The cutting deck of a mower hangs from a 12 mm mounting plate, whose two rear M16 bolts, 300 mm apart, enter this piece from above. It lies on the deck's 4 mm top sheet, between two upright ribs whose inner faces are 960 mm apart, and the plate's underside is 20 mm above the sheet. Behind the bolt line, at 55 mm, the sheet bends down into a sloping flank 113 mm long. When the tool is pressed nose-down on the ground, the two bolts together pull with 11.5 kN; 60 pieces are needed a year.

The gap under the plate sets the thickness, so I saw a length of 60 × 20 mm S355 flat bar and tap two M16 holes in it. A bolt that passes the 12 mm plate then has up to 20 mm of thread. The bar runs the full 960 mm and is welded to both ribs, because the thin sheet alone could not carry the bolts' pull.

The bar alone is not strong enough either. Each bolt pulls with 5.75 kN, 330 mm from the nearer rib: 1.9 kN m on 2,930 mm³ at the tapped holes, or about 650 MPa. It therefore has to be welded along the sheet too. With the sheet and its flank it forms a deep angle section of roughly 17,000 mm³, and the stress falls to about 110 MPa. At 60 mm wide, its rear edge lies 25 mm from the bend, close enough to work with the flank and clear of the bend's radius.

CAD program (OpenSCAD, mm):

```openscad
// Rear hitch pad.

$fn = 96;

PAD_T = 20;
PAD_W = 60;
RIB_Y = 480;
BOLT_D = 16;
REAR_PAD_BOLTS = [-150, 150];  // y of each bolt
eps = 0.1;

difference() {
    cube([PAD_W, 2 * RIB_Y, PAD_T], center = true);
    for (y = REAR_PAD_BOLTS)
        translate([0, y, 0])
            cylinder(d = BOLT_D, h = PAD_T + 2 * eps, center = true);
}
```
